Between the fixed base of a palletizing robot and its turning column lies a ring of gearing and stops that must be kept from dust and hands. Two of these covers close it, one for each half of the circle, 600 a year. Heights count from the base's deck: the column's disc turns 230 mm above it. Each cover rests on cast lugs at 0°, 90° and 180° of its half circle, 76 to 92 mm wide, whose outer faces lie on a cone of 504 mm radius at the deck and 432 mm at 215 mm height. Outside the middle of one half stands the base's connector box, 280 mm wide: its back is 545 mm from the swing axis, and it reaches 95 mm above the deck. Each cover must come off sideways for service with the column in place, and carries no load but a hand's push.

A metre-wide cover at 600 a year does not pay for an injection mould. I vacuum-form it from ABS over half a cone, then trim and drill it. The lugs' 18.5° slope also frees the sheet from its form.

The wall is 4 mm and lies flat on the lugs. The cover starts 4 mm above the deck and ends 8 mm below the turning disc, so it touches neither.

Each half stops 17 mm short of the middle plane. The lug behind the joint is at least 38 mm wide to each side, so it closes all but the top 7 mm of the gap, and neither edge has to be trimmed to meet the other.

Four M6 screws hold a half, two at each end lug, 35 and 135 mm above the deck. Their holes are 6.6 mm. The middle lug only supports the wall. With the screws out, no lug hooks the half, so the one away from the connector box can be drawn off to its side. The other would meet the box after 38 mm, since its foot has a radius of 507 mm. It comes off second: slide it a quarter turn round the lugs, inside the box, and then draw it off past the box's end.

The model, in build123d:

```python
"""Shroud: the half on the -y side. The z axis is the swing axis, and z counts from the floor: the base's deck is at z = 530."""

import math
from collections import namedtuple
from build123d import *

Holes = namedtuple("Holes", "plane points d depth kind through sink", defaults=("drill", False, None))  # kind: drill, tap or ream; sink: (d, depth), depth 0 is a countersink
Seat = namedtuple("Seat", "plane d depth lead", defaults=(1,))  # a round machined recess with its lead-in chamfer
Slot = namedtuple("Slot", "plane start end width depth lead", defaults=(0,))
G_EIGHTH, G_THREE_EIGHTHS = 9.73, 16.66  # ISO 228 pipe threads
PITCH = {3: 0.5, 4: 0.7, 5: 0.8, 6: 1, 8: 1.25, 10: 1.5, 12: 1.75, 16: 2, 20: 2.5, 22: 1.5, 24: 3, G_EIGHTH: 0.907, G_THREE_EIGHTHS: 1.337}
CLEARANCE = {3: 3.4, 4: 4.5, 5: 5.5, 6: 6.6, 8: 9, 10: 11, 12: 13.5, 16: 17.5, 24: 25}
CENTRE = [(0, 0)]


def polar(r, angle, about=(0, 0)):
    return about[0] + r * math.cos(math.radians(angle)), about[1] + r * math.sin(math.radians(angle))


def near(y, at=(0, 0)):
    return Plane((at[0], y, at[1]), (1, 0, 0), (0, -1, 0))


def radial(r, angle, z, rise=0):
    """A plane that faces away from the z axis, tipped up by rise degrees."""
    return Plane((*polar(r, angle), z), (*polar(1, angle + 90), 0), (*polar(1, angle), math.tan(math.radians(rise))))


def behind(points):
    """The same points on a face that looks the other way."""
    return [(x, -y) for x, y in points]


FOOT_Z = 440
FOOT_T = 20
CONE_R = 532
CONE_ANGLE = 18.5
DECK_Z = FOOT_Z + 90
SHROUD_FOOT = DECK_Z + 4
SHROUD_TOP = 752
SHROUD_T = 4
SHROUD_EDGE = -17


def cone_r(z):
    return CONE_R - (z - FOOT_Z - FOOT_T) * math.tan(math.radians(CONE_ANGLE))


SHROUD_SCREWS = [radial(cone_r(z), angle, z, CONE_ANGLE) for angle in (-3.5, -176.5, 3.5, 176.5) for z in (565, 665)]
SHROUD_HOLES = [Holes(plane.offset(1), CENTRE, CLEARANCE[6], SHROUD_T + 2, through=True) for plane in SHROUD_SCREWS[:4]]


def belt(circles, less=0):
    """The face inside an outline that wraps the circles, drawn in by less."""
    circles = [(Vector(x, y), r - less) for x, y, r in circles]
    runs = []
    for (a, ra), (b, rb) in zip(circles, circles[1:] + circles[:1]):
        way = (b - a).normalized().rotate(Axis.Z, math.degrees(math.asin((ra - rb) / (b - a).length)))
        out = Vector(way.Y, -way.X)
        runs.append((a + out * ra, b + out * rb, way))
    edges = []
    for (start, end, way), (following, _, _) in zip(runs, runs[1:] + runs[:1]):
        edges.append(Edge.make_line(start, end))
        if (following - end).length > 1e-6:
            edges.append(Edge.make_tangent_arc(end, way, following))
    return Face(Wire(edges))


def polygon(plane, points):
    return plane * Face(Wire.make_polygon(points))


def spun(points, mode=Mode.ADD):
    revolve(polygon(Plane.XZ, points), Axis.Z, mode=mode)


def drill_size(holes):
    return {"drill": holes.d, "ream": holes.d - 0.3, "tap": round(holes.d - PITCH.get(holes.d, 0), 1)}[holes.kind]


def drill_depth(holes):
    return holes.depth + (2 * PITCH[holes.d] if holes.kind == "tap" and not holes.through else 0)


def slot_face(ends, width):
    return belt([(*end, width / 2) for end in ends])


def slot(cut, mode=Mode.ADD):
    extrude(cut.plane * slot_face([cut.start, cut.end], cut.width), cut.depth, dir=-cut.plane.z_dir, mode=mode)


def machine(*features):
    """Cuts holes, seats and slots into the piece being built."""
    for cut in features:
        if isinstance(cut, Slot):
            slot(cut, Mode.SUBTRACT)
            if cut.lead:
                extrude(cut.plane.reverse() * slot_face(behind([cut.start, cut.end]), cut.width + 2 * cut.lead), cut.lead, taper=45, mode=Mode.SUBTRACT)
            continue
        r, points = cut.d / 2, getattr(cut, "points", CENTRE)
        mouth, foot = [(r, 0)], [(r, -cut.depth)]
        if isinstance(cut, Seat):
            mouth = [(r + cut.lead, 0), (r, -cut.lead)] if cut.lead else mouth
        else:
            if cut.sink:
                wide, deep = cut.sink[0] / 2, cut.sink[1]
                mouth = [(wide, 0), (wide, -deep), (r, -deep)] if deep else [(wide, 0), (r, r - wide)]
            if drill_depth(cut) > cut.depth:
                foot += [(drill_size(cut) / 2, -cut.depth), (drill_size(cut) / 2, -drill_depth(cut))]
        tool = Solid.revolve(polygon(Plane.XZ, [(0, 0), *mouth, *foot, (0, foot[-1][1])]), 360, Axis.Z)
        with Locations(cut.plane), Locations(*points):
            add(tool, mode=Mode.SUBTRACT)


wall = SHROUD_T / math.cos(math.radians(CONE_ANGLE))
with BuildPart() as shroud:
    spun([(cone_r(SHROUD_FOOT), SHROUD_FOOT), (cone_r(SHROUD_TOP), SHROUD_TOP), (cone_r(SHROUD_TOP) - wall, SHROUD_TOP), (cone_r(SHROUD_FOOT) - wall, SHROUD_FOOT)])
    split(bisect_by=near(SHROUD_EDGE))
    machine(*SHROUD_HOLES)

result = shroud.part
```
